We need the lower half of a toy tank's turret. It guides a gun that a child pulls out by 20 mm. Datum: x back from the turret's front, y to the right from its middle, h up from the deck that it stands on.

- Gun: 9 mm barrel, axis at h 10.2, with an O-ring 8.5 x 1.5 round it at x 6. A slot in its underside, 2.6 wide, runs from x 28 to 53 when pushed in; the wall there is 1.8 thick. A pull may reach 67 N.
- Upper half: rim at h 10.2 as far as x 73, half-widths 6 at x 0, 29 at 14, 33 at 39, 34 at 66, 31 at 73. In front of x 0 it carries a sleeve round the barrel, 14.7 mm outside and 11.5 mm inside. Behind, its rim climbs from h 0 at x 73 to 5.3 at x 101, then runs level to x 124. Inside this rear part the half-width is 28.3 as far as x 101, and narrows to 12.8 at the rear wall at x 122. Screw bosses end at x 32, y ±15, h 4.7 and x 97, y ±17, h 9.2.
- Deck: screws come up at x 49, y ±14; wire holes of 4 mm at x 63, y 0 and x 80, y -13.
- A 5 mm lamp stands over the second hole at h 9.7.

200,000 a year.

The pull on the gun sets the one loaded detail. A lug, 5 mm long and 2.2 mm wide, stands up from the floor into the barrel's slot. The slot is 25 mm long, so the gun travels 20 mm and stops at both ends. At 67 N, with a lever of 4.1 mm to the lug's foot, the stress is 6 x 67 x 4.1 / (2.2 x 5²) = 30 MPa, within what ABS bears.

Two half collars with a 9.25 mm bore guide the barrel. The front one has the groove for the O-ring, whose friction keeps the gun where it is left.

The rest is a faceted shell, moulded with 2.4 mm walls because it is handled most. At the rear it becomes a floor of the same thickness that follows the upper half's rim up and back. All screws enter from below: four cups with a 1.5 mm seat meet the upper half's bosses, and two bosses take the screws from the deck. A hollow post lifts the lamp and leads its wires down.

The part in build123d (millimetres):

```python
"""Turret bottom.

x counts from the tank's nose and z from the ground: the turret's front is at x 29, the deck at z 52.3.
"""

import math
from build123d import *

WALL, SHELL = 1.8, 2.4  # the large armour shells are the thicker
THIN = 1.5
DRAFT = 1
RIB_DRAFT = 0.6
EDGE_R = 0.6
PLAY = 0.25  # on the diameter of running fits
SCREW_D = 2.3
PILOT_D = 1.9
PILOT_DEPTH = 5.2
CLEAR_D = 2.6
BOSS_D, NEST_D, CUP_D = 4.8, 5.1, 7.8
DECK_TOP = 52.3
TURRET_LOW = DECK_TOP
GUN_Z = 62.5
TURRET_NOSE, TURRET_STEP, TURRET_END = 29, 102, 153.4
BASKET_X = 130
BASKET_LOW = 57.6
SLEEVE_D = 14.4
SLEEVE_BORE = 11.4
BARREL_D = 9
BARREL_BORE = 5.4
GUN_LUG_X = 57
GUN_LUG_L = 5
DOME = (109, -13)
WIRE_HOLE, WIRE_HOLE_D = (92, 0), 4
DOME_LAMP_Z = 62
RING_SCREW, TURRET_SCREWS = (78, 14), [(61, 15, 55.5), (126, 17, 60)]
TOP, SIDE, END = Plane.XY, Plane.XZ, Plane.YZ  # heights on SIDE count outward on the left


def flatten(items):
    return [s for item in items for s in (flatten(item) if isinstance(item, (list, tuple)) else [item])]


def join(*solids):
    add(flatten(solids))


def cut(*solids):
    add(flatten(solids), mode=Mode.SUBTRACT)


def hollow(rooms, *standing):
    """Cuts the rooms, and leaves the ribs and bosses that stand in them."""
    cut([room.cut(*flatten(standing)) if standing else room for room in flatten([rooms])])


def pair(*solids):
    """The solids and their twins on the other side."""
    return [twin for s in flatten(solids) for twin in (s, s.mirror(Plane.XZ))]


def both(half):
    """A whole plan from its right half."""
    return [*half, *((x, -y) for x, y in reversed(half) if y)]


def rect(u0, u1, v0, v1):
    return [(u0, v0), (u1, v0), (u1, v1), (u0, v1)]


def inset(points, by):
    """The outline drawn in by so much, with mitred corners."""
    by *= math.copysign(1, sum(a[0] * b[1] - b[0] * a[1] for a, b in zip(points, points[1:] + points[:1])))
    out = []
    for before, here, after in zip(points[-1:] + points, points, points[1:] + points[:1]):
        a, b = (Vector(here) - Vector(before)).normalized(), (Vector(after) - Vector(here)).normalized()
        mitre = (a + b) * (by / (1 + a.dot(b)))
        out.append((here[0] - mitre.Y, here[1] + mitre.X))
    return out


def strip(path, width):
    """The outline of a line of that width."""
    ways = [(Vector(b) - Vector(a)).normalized() for a, b in zip(path, path[1:])]
    mitres = [(a + b) * (width / 2 / (1 + a.dot(b))) for a, b in zip(ways[:1] + ways, ways + ways[-1:])]
    return [(u - s * m.Y, v + s * m.X) for s in (1, -1) for (u, v), m in list(zip(path, mitres))[::s]]


def sewn(outlines):
    solid = Solid(Shell([Face(Wire.make_polygon(points)) for points in outlines]))
    return solid.fix()


def between(low, high):
    return sewn([low, high, *([a, b, d, c] for a, b, c, d in zip(low, low[1:] + low[:1], high, high[1:] + high[:1]))])


def taper(points, h0, h1, draft=DRAFT, plane=TOP):
    """An outline at height h0, extruded to h1; it narrows by the draft on the way."""
    far = inset(points, abs(h1 - h0) * math.tan(math.radians(draft)))
    return between(*([plane.from_local_coords((u, v, h)) for u, v in outline] for outline, h in ((points, h0), (far, h1))))


def block(u0, u1, v0, v1, h0, h1, draft=DRAFT, plane=TOP):
    return taper(rect(u0, u1, v0, v1), h0, h1, draft, plane)


def slab(profile, half=60):
    """A side view, extruded across the whole width."""
    return taper(profile, -half, half, 0, SIDE)


def peg(at, d, h0, h1, draft=DRAFT, plane=TOP):
    base = Plane(plane.from_local_coords((*at, h0)), plane.x_dir, plane.z_dir * math.copysign(1, h1 - h0))
    if not draft:
        return Solid.make_cylinder(d / 2, abs(h1 - h0), base)
    return Solid.make_cone(d / 2, d / 2 - abs(h1 - h0) * math.tan(math.radians(draft)), abs(h1 - h0), base)


def bore(at, d, h0, h1, plane=TOP):
    return peg(at, d, h0, h1, 0, plane)


def boss(at, face, root, plane=TOP):
    return peg(at, BOSS_D, face, root, -RIB_DRAFT, plane)


def pilot(at, face, depth=PILOT_DEPTH, plane=TOP):
    """A pilot hole with its lead-in; a negative depth runs down."""
    return [peg(at, PILOT_D, face, face + depth, RIB_DRAFT, plane), peg(at, SCREW_D + 0.1, face, face + math.copysign(0.4, depth), 45, plane)]


def turned(profile, at=(0, 0), plane=TOP):
    """A half section of (radius, height), revolved."""
    origin = plane.from_local_coords(at)
    return Solid.revolve(Face(Wire.make_polygon([origin + plane.x_dir * r + plane.z_dir * h for r, h in profile])), 360, Axis(origin, plane.z_dir))


def walls(plan, z, draft=DRAFT, way=1):
    """Facets that rise (way 1) or hang (way -1) from the lines of a half plan that runs from nose to tail."""
    lean = math.tan(math.radians(draft))
    ways = [(Vector(b) - Vector(a)).normalized() for a, b in zip(plan, plan[1:])]
    return [((*a, z), (*b, z), (a[0] + w.Y * lean, a[1] - w.X * lean, z + way)) for a, b, w in zip(plan, plan[1:], ways)]


def level(z):
    return (0, 0, z), (1, 0, z), (0, 1, z)


def across(a, b):
    """The facet through two points of the side view."""
    return (a[0], 0, a[1]), (a[0], 1, a[1]), (b[0], 0, b[1])


class Armour:
    """A faceted body, symmetric about y = 0. Each facet is three points of its right half; at the rims its shell is open."""

    def __init__(self, inside, facets, rims):
        self.planes = []
        for points in [*facets, *rims]:
            a, b, c = map(Vector, points)
            normal = (b - a).cross(c - a).normalized()
            normal *= math.copysign(1, normal.dot(a - Vector(inside[0], 0, inside[1])))
            sides = (1, -1) if abs(normal.Y) > 1e-9 else (1,)
            self.planes += [(Vector(normal.X, s * normal.Y, normal.Z), normal.dot(a), points in rims) for s in sides]

    def body(self, r=EDGE_R):
        """The solid body with its edges rounded."""
        return self.room(r).offset_3d([], r, kind=Kind.ARC) & self.room(-1, 0) if r else self.room(0, 0)

    def room(self, wall=WALL, past=1):
        """What a wall leaves inside; it runs on past the rims."""
        planes = [(n, d + past if rim else d - wall) for n, d, rim in self.planes]
        outlines = []
        for n, d in planes:
            points = [Plane(n * d, z_dir=n).from_local_coords(p) for p in rect(-500, 500, -500, 500)]
            for m, e in planes:
                over = [m.dot(p) - e for p in points]
                kept = []
                for p, q, s, t in zip(points, points[1:] + points[:1], over, over[1:] + over[:1]):
                    kept += [p] * (s < 1e-7)
                    if min(s, t) < -1e-7 and max(s, t) > 1e-7:
                        kept.append(p + (q - p) * (s / (s - t)))
                points = kept
            outlines += [points] * (len(points) > 2)
        return sewn(outlines)

    def under(self, x, y, way=1):
        """The facet's point and normal where the plumb line through x, y meets the top (way 1) or the underside (way -1)."""
        z, n = min((((d - n.X * x - n.Y * y) / n.Z, n) for n, d, _ in self.planes if n.Z * way > 0.1), key=lambda hit: hit[0] * way)
        return Vector(x, y, z), n

    def z(self, x, y, way=1):
        return self.under(x, y, way)[0].Z

    def plate(self, points, high=0.4, way=1):
        """A raised plate on the facet under its middle; with a negative height, the cutter for a sunk one."""
        at, n = self.under(*(sum(c) / len(points) for c in zip(*points)), way)
        lay = lambda outline, lift: [Vector(x, y, at.Z - (n.X * (x - at.X) + n.Y * (y - at.Y)) / n.Z + lift * way) for x, y in outline]
        return between(lay(points, math.copysign(0.6, -high)), lay(inset(points, 0.1 * abs(high) + 0.06), high))

    def line(self, path, high=0.4, width=1.2, way=1):
        return self.plate(strip(path, width), high, way)

    def rivets(self, spots, d=2, way=1):
        return [rivet(*self.under(x, y, way), d) for x, y in spots]


def rivet(at, normal, d=2):
    """A domed head, a quarter of its diameter high."""
    flat = Plane(Vector(at) - Vector(normal) * (3 * d / 8), z_dir=normal)
    return Solid.make_sphere(5 * d / 8, Plane(flat.origin, flat.y_dir, flat.x_dir), angle3=180)


BELT = [(TURRET_NOSE, 0), (TURRET_NOSE, 6), (43, 29), (68, 32.8), (95, 34.3), (103, 30.4)]  # plan of the turret's waist
CHIN = GUN_Z - 1.1
BUSTLE_RIM = [(TURRET_STEP - 0.2, TURRET_LOW), (BASKET_X, BASKET_LOW), (TURRET_END + 2, BASKET_LOW)]
JAW = Armour((75, 58), [
    *walls(BELT, GUN_Z, 2, -1),
    across((29.2, CHIN), (50, TURRET_LOW)),
    ((29.2, 6, CHIN), (43.2, 28.8, CHIN), (53, 8, TURRET_LOW)),
    ((43.2, 28.8, CHIN), (68, 32.6, CHIN), (65, 27.8, TURRET_LOW)),
    ((68, 32.6, CHIN), (95, 34.1, CHIN), (65, 27.8, TURRET_LOW)),
    level(TURRET_LOW),
], [level(GUN_Z), across((TURRET_STEP - 0.1, GUN_Z), (TURRET_STEP - 0.3, TURRET_LOW))])
GUN, MANTLET_D = (0, GUN_Z), SLEEVE_D + 0.6
GRIP_X, GRIP_BORE, GRIP_CORD = 35, 8.5, 1.5  # an O-ring that keeps the gun where it is pulled
SADDLES = [(GRIP_X - 2.4, GRIP_X + 2.4), (GUN_LUG_X + GUN_LUG_L - 0.6, GUN_LUG_X + GUN_LUG_L + 1.2)]


def mantlet(way):
    """The upper or lower half of the tube behind the sleeve; it tapers into the armour."""
    return peg(GUN, MANTLET_D, TURRET_NOSE - 0.3 * (way > 0), 52, 3, END) & block(0, 60, -9, 9, GUN_Z, GUN_Z + 9 * way, 0)


def saddles(way):
    """Halves of the two collars that guide the barrel."""
    return [block(x0, x1, -6.4, 6.4, GUN_Z + 0.2 * way, GUN_Z + 12 * way, -RIB_DRAFT) - bore(GUN, BARREL_D + PLAY, x0 - 2, x1 + 2, END) for x0, x1 in SADDLES]


def grip_groove():
    r = GRIP_BORE / 2 + GRIP_CORD
    return turned([(0, GRIP_X - 1.15), (r, GRIP_X - 1), (r, GRIP_X + 1), (0, GRIP_X + 1.15)], GUN, END)


floor = both([(TURRET_STEP - 3, 27), (130.1, 28), (TURRET_END - 2.7, 12.7)])
under = [(TURRET_STEP - 3, TURRET_LOW), *BUSTLE_RIM]
with BuildPart() as bottom:
    join(JAW.body(), mantlet(-1))
    join(pair(JAW.rivets([(34.8 + 2.4 * k, 9.8 + 3.8 * k) for k in range(5)], way=-1), JAW.rivets([(45, 16)], way=-1), JAW.line([(67, 28.5), (69.2, 32)], 0.5, way=-1)))
    # saddles, gun lug, rear floor, lamp post and bosses
    lug = block(GUN_LUG_X, GUN_LUG_X + GUN_LUG_L, -1.1, 1.1, GUN_Z - BARREL_BORE / 2 - 0.2, TURRET_LOW, -RIB_DRAFT)
    hollow([JAW.room(SHELL), peg(GUN, SLEEVE_BORE + 0.1, TURRET_NOSE - 1, 48, 1.5, END)], saddles(-1), lug)
    join(taper(floor, 50, 62, 0) & slab(under + [(x, z + SHELL) for x, z in under[::-1]]))
    join(peg(DOME, 7, DOME_LAMP_Z, 54.4, -DRAFT), pair(boss(RING_SCREW, 58, TURRET_LOW + 1)))
    cut(grip_groove(), peg(DOME, WIRE_HOLE_D, DOME_LAMP_Z, 51, RIB_DRAFT), pair(pilot(RING_SCREW, TURRET_LOW, 6)), bore(WIRE_HOLE, WIRE_HOLE_D, 51, 56))
    for x, y, seat in TURRET_SCREWS:
        join(pair(peg((x, y), CUP_D, seat + THIN, seat - 2.2, -DRAFT)))
        cut(pair(peg((x, y), NEST_D, seat, 51, -DRAFT), bore((x, y), CLEAR_D, seat, seat + 2)))

result = bottom.part
```
